- Job: a flexible lip behind the brush of a floor robot. It stops dirt that the brush throws back, and it helps keep the suction in.
- Datum: the underside of the frame round the brush, with y rearward from the brush's axis. The floor is 6.5 mm below.
- The frame's opening is 161.6 mm long and ends at y = 17.5.
- A rib for fixing the lip has its front face at y = 19.7. It is 161.5 mm long and hangs 3 mm down.
- The frame floats with the brush and follows the floor, up 5 mm and down 1.5 mm.
- It meets grit, damp floors and carpet edges, and must not scratch wood.
- One per robot, 60,000 a year.

It has to touch the floor yet give way to grit and carpet, so it is a strip of soft sheet. EPDM stands damp and wear and is too soft to scratch wood.

The height follows from the place: 6.5 mm, from the frame down to the floor. The upper 3 mm are glued to the front of the rib, so dirt presses the lip onto its backing. The lower 3.5 mm are free to bend.

Thickness is the real choice. At 1 mm the free part folds back easily. At 2 mm it would be eight times as stiff.

I make it 156 mm long, 2.8 mm short of the opening at each end, and accept a small leak there. A flat strip with rounded corners is cut from sheet on a simple steel-rule die.

CAD program (CadQuery, mm):

```python
"""Guard lip, drawn lying flat: x runs along the brush, y up and z rearward.

The origin is the middle of its front face, 3.25 mm below the frame's underside and 18.7 mm behind the brush's axis.
"""

import cadquery as cq

MAT_T = 0.5
ROLLER_L = 160
TUNNEL_Z = 9
GUARD_T = 2

LIP_T = 1
LIP_Z0 = MAT_T

result = (
    cq.Workplane("XY")
    .box(ROLLER_L - 4, TUNNEL_Z - GUARD_T - LIP_Z0, LIP_T, centered=(True, True, False))
    .edges("|Z")
    .fillet(0.6)
)
```
